At each end of its sweep, a turntable's lug must be stopped by something solid on the base plate. The lug is a 10 mm round post that moves on a 70 mm radius; its lower end is 24 mm above the plate, and the turntable's underside is at 30 mm. The drive can press it on with 36 N m. One of the two stops also holds the home switch, a threaded M5 × 0.5 sensor that points at the turning axis, 24 mm above the plate. The plate is 5 mm thick and can be screwed through from below. Both stops should be the same piece, which makes 40 a year.

A plain block of 25 × 8 × 28.5 mm, sawn from 6061-T6 flat bar and tapped in a jig, does both jobs. It rises 4.5 mm past the lug's lower end and stays 1.5 mm under the turntable.

The blow is 36.3 N m / 70 mm = 520 N, about 26 mm above the plate, and tries to tip the block. So its long side lies along the lug's path. Two M4 threads sit 15 mm apart in its foot, the far one 20 mm from the tipping edge: 520 × 26 / 20 = 680 N, light work for an M4. They are 8.5 mm deep, about two diameters, as aluminium wants.

The sensor's M5 × 0.5 thread goes straight through the 8 mm thickness at 24 mm height, so its distance can be set by turning it. In the second block that hole stays empty.

CAD program (FreeCAD, mm):

```python
"""Switch block. The turntable's lug meets its end."""

import FreeCAD as App
import Part
from FreeCAD import Vector

PITCH = {2.5: 0.45, 3: 0.5, 4: 0.7, 5: 0.8, 6: 1.0}
SENSOR_D = 5
FLOOR_T = 5
HOME_Z, HOME_W, HOME_T, HOME_H, HOME_SCREW = 29, 25, 8, 28.5, 7.5  # the two stop blocks, one of which holds the home switch


def drilled(d, depth, at):
    return Part.makeCylinder(d / 2, depth, at)


def tapped(m, depth, at):
    """A blind thread at its major diameter, and the core hole two pitches deeper."""
    return drilled(m, depth, at).fuse(drilled(m - PITCH[m], depth + 2 * PITCH[m], at))


BLOCK_TAP = 8.5

block = Part.makeBox(HOME_W, HOME_T, HOME_H, Vector(-HOME_W / 2, -HOME_T / 2, 0))
for s in (-1, 1):
    block = block.cut(tapped(4, BLOCK_TAP, Vector(s * HOME_SCREW, 0, 0)))
block = block.cut(
    Part.makeCylinder(SENSOR_D / 2, 2 * HOME_T, Vector(0, HOME_T, HOME_Z - FLOOR_T), Vector(0, -1, 0))
)

result = block.removeSplitter()
Part.show(result)
```
